Behind the patterned guard of a rubber track, something must keep fingers out of the guard's openings and out of the gap round sprocket and idler.

Measured from the point midway between the wheels, on their centre line:
- Wheel centres lie at x = ±568.75. The belt's inner face runs round them at a radius of 142 mm.
- The guard lies directly outside. It is 1,400 x 230 mm with round ends.
- Four spacers hold this part 4.5 mm outside the belt's edge. M6 screws pass through guard, part and spacers at x = ±385, z = ±77.
- The belt moves; this part must not touch it.
- It carries no load but its own weight and thrown gravel.
- Mud, water and sun. 200 a year.

With the guard in front taking the knocks, 1.5 mm DC01 sheet is enough, laser cut flat and powder coated.

The outline is a plain slot 272 mm high, with round ends of 136 mm radius about the wheel centres. That leaves 6 mm to a new belt's inner face all round. With the 4.5 mm standoff the opening is 7.5 mm on the slant, which a finger hardly enters.

A sheet just high enough to back the guard's pattern, 228 mm, would leave 28 mm along the straight runs, and a finger can enter there. Even with discs of 136 mm radius at its ends, blended in with radii of 150 mm, the gap would still be over 15 mm wide 50 mm from the wheel centres. At 272 mm the sheet stands out 21 mm above and below the guard.

Taking up a worn belt moves the idler forward by up to 15 mm. With one fixed sheet that would widen the gap in front of the idler to 21 mm, which a finger can enter. The sheet can't simply be 15 mm longer: it would lie over a new belt's edge. The belt can run 4 mm sideways on the idler, which would leave 0.5 mm to a thin sheet whose end is 335 mm from its screws.

So the sheet is in two halves that lap by 35 mm at mid-length, where one springs 1.5 mm inward behind the other. Both are cut to one drawing, 400 a year, and the rear one is turned end for end. The guard's own screws hold each half in two slots of 6.6 x 21.6 mm, which reach 15 mm from x = ±385 toward mid-length. For a new belt both halves are pushed in until the screws meet the slots' outer ends, and the rear half always stays there. The guard comes off for taking up the belt anyway, and the front half is then moved forward with the idler. The gap stays 6 mm, and at full take-up the halves still lap by 20 mm.

Two risks stay. When a stone drives the idler back, by up to 25 mm, the belt's edge passes up to 19 mm behind the front end for a moment. And a slack upper run can sag by 9 mm before the frame holds it up, which brings it 3 mm below the sheet's upper edge. At the lap the inner half is only 3 mm outside the belt's edge, less than the 4 mm that the belt can run sideways. A trial must show that the belt doesn't rub at either place.

The part in build123d (millimetres):

```python
"""Track shield, front half. With its like, turned end for end, it closes the guard's pattern and the gap round sprocket and idler to fingers.

The origin is midway between the wheels, on the inner face. Y is the brief's z, and Z points outward, to the guard.
"""

from build123d import *

CLEAR = {3: 3.4, 4: 4.5, 5: 5.5, 6: 6.6, 8: 9, 10: 11, 12: 13, 20: 21}  # ISO 273 clearance holes
LINK_PITCH, LINKS, SPROCKET_TEETH = 65, 50, 15
WHEEL_X = (LINKS - SPROCKET_TEETH) * LINK_PITCH / 4
TAKE_UP = 15  # the idler's way forward as the belt wears
LAP = 35  # of the two halves, at mid-length
SHIELD_T = 1.5
SHIELD_R = 136
GUARD_SCREWS = [(385, z) for z in (-77, 77)]  # this half's


with BuildPart() as shield:
    with BuildSketch():
        SlotCenterToCenter(2 * WHEEL_X, 2 * SHIELD_R)
        split(bisect_by=Plane.YZ.offset(-LAP / 2))
        with Locations(*((x - TAKE_UP / 2, z) for x, z in GUARD_SCREWS)):  # slots, so that it can follow the idler
            SlotOverall(CLEAR[6] + TAKE_UP, CLEAR[6], mode=Mode.SUBTRACT)
    extrude(amount=SHIELD_T)

result = shield.part
```
